On the carriage that lays a reel's cable, two upright rollers take the cable's side pull. Their pins need a holder at the lower end and another at the upper end, both the same part: 600 a year.

Datum is the face toward the rollers, midway between the pins. The pins are 6 mm dowels, 50 mm long and 22 mm apart. The two holders' faces are 36 mm apart. The carriage's two side plates stand 36 mm apart and are 8 mm thick. Each has one 4.5 mm hole for each holder, 15 mm behind the datum face and in the plane of the pins.

Other rollers leave 12 mm free before and behind that plane. A jam pushes 210 N sideways on one roller, 14 mm above the lower face. It is wet there.

The holder is a block of 36 x 16 x 20 mm that fills the gap between the side plates. Side push then goes through its end faces into the plates, and the screws only hold it in place. Of the 210 N, the lower block gets 210 x 22 / 36 = 128 N.

It is milled from 6061 and anodised. The pin seats are reamed to 5.98 mm, so the dowels are tight. They are 8 mm deep; each pin enters (50 - 36) / 2 = 7 mm and can't bottom.

Each end has an M4 thread 9.5 mm deep, 15 mm behind the face. It runs in under the pins, and at this depth nearly 4 mm of metal stays between them. One screw an end is enough: the pins join both blocks, and their screws lie 66 mm apart, so the pair can't turn.

The model, in FreeCAD:

```python
"""Roller bridge."""

import math
import FreeCAD as App
import Part
from FreeCAD import Vector

X = Vector(1, 0, 0)
Z = Vector(0, 0, 1)
SIDES = (1, -1)
PITCH = {2: 0.4, 2.5: 0.45, 3: 0.5, 4: 0.7, 5: 0.8, 6: 1, 8: 1.25, 12: 1.5}


def ring_of(radius, count, first=0):
    """Points evenly spaced on a circle."""
    return [(radius * math.cos(a), radius * math.sin(a)) for a in (math.radians(first + 360 * k / count) for k in range(count))]


CARRIAGE_GAP = 36
PIN_D = 6
SIDE_ROLLER_AT = (11, 54)
BRIDGE = (16, 20)
BRIDGE_SCREW = 15


def frame(at, up):
    """A place whose Z axis points along up."""
    return App.Placement(at, App.Rotation(Z, up))


def section(*corners):
    """Half the section of a turned piece, as (radius, z)."""
    points = [Vector(r, 0, z) for r, z in corners]
    return Part.Face(Part.makePolygon(points + points[:1]))


def sink(at, up, *steps):
    """The cutter of a round hole that enters at a point, against up; steps are (diameter, depth)."""
    corners = [(0, -steps[0][1])] + [(d / 2, -depth) for d, depth in steps]
    cutter = section(*corners).revolve(Vector(0, 0, 0), Z, 360)
    return cutter.transformed(frame(at, up).toMatrix())


def tap(at, up, d, depth):
    """A blind thread of that depth, with its drilled run-out."""
    core, bottom = d - PITCH[d], depth + 1.6 * PITCH[d]
    return sink(at, up, (d, 0), (d, depth), (core, depth), (core, bottom), (0, bottom + 0.18 * core))


def pin_seat(at, up, d, depth):
    """A blind reamed hole in which a dowel of that diameter is tight."""
    seat = d - 0.02
    return sink(at, up, (seat + 0.6, 0), (seat, 0.3), (seat, depth), (0, depth + 0.18 * seat))


bridge = Part.makeBox(CARRIAGE_GAP, BRIDGE[0], BRIDGE[1], Vector(-CARRIAGE_GAP / 2, -BRIDGE[0] / 2, -BRIDGE[1]))
for x, y in ring_of(SIDE_ROLLER_AT[0], 2):
    bridge = bridge.cut(pin_seat(Vector(x, y, 0), Z, PIN_D, 8))
for s in SIDES:
    bridge = bridge.cut(tap(Vector(s * CARRIAGE_GAP / 2, 0, -BRIDGE_SCREW), X * s, 4, 9.5))

result = bridge
Part.show(result)
```
